A driverless vehicle's chassis has two upright side walls with their inner faces 260 mm apart, on a steel floor plate. Beside the drive wheels the floor is cut away, and a part is needed on each side of that gap to hold the walls square against a 600 N side load from the wheels, shared by two such parts. One of them also carries the battery's connector: body 28 wide and 56 high, passing 22 mm through, centred between the walls and 77.5 above the floor, with M4 screws 40 above and below its centre. Battery cables cross the other part near the middle. The underside of the vehicle's top plate is 152 above the floor. We need 400 a year.

The part has to stop two walls from leaning and still let a connector and cables through, so it is a plate with a window. I cut it by laser from 6.35 mm S235, which welds directly to walls and floor. It is 260 wide, to fill the gap, and 130 high.

The window is 180 x 65 with 15 mm corners. That leaves 4.5 above and below the connector's body, and ample room for the cables in the other plate. The two M4 holes lie 7.5 outside the window's edges.

Under side load the plate works as a frame. Its share is 300 N, or 150 N for each 40 mm leg. The strip over the window is only 20 mm high, too limber to hold the legs' heads, so I let each leg bend over the window's full height. That gives 9.75 N m on 1,693 mm³, about 6 MPa, where S235 yields at 235. Both plates have the same holes, so there is one part to stock.

The part in CadQuery (millimetres):

```python
"""Cross wall. x runs across from the middle between the walls, y up from the ground; the floor plate's top is at 50."""

import cadquery as cq

PLATE_6 = 6.35

FLOOR_Z = 50
WALL_Y = 130
BATTERY_SOCKET_Z = 127.5
SOCKET_SCREWS = [(0, BATTERY_SOCKET_Z + y) for y in (-40, 40)]


def rectangle(x0, x1, y0, y1):
    """A plate between the corners, standing on the ground plane."""
    return cq.Workplane("XY", origin=((x0 + x1) / 2, (y0 + y1) / 2, 0)).rect(x1 - x0, y1 - y0).extrude(PLATE_6)


window = rectangle(-90, 90, 95, 160).edges("|Z").fillet(15)

wall = (
    rectangle(-WALL_Y, WALL_Y, FLOOR_Z, 180)
    .cut(window)
    .faces(">Z")
    .workplane(origin=(0, 0, PLATE_6))
    .pushPoints(SOCKET_SCREWS)
    .hole(4)
)

result = wall
```
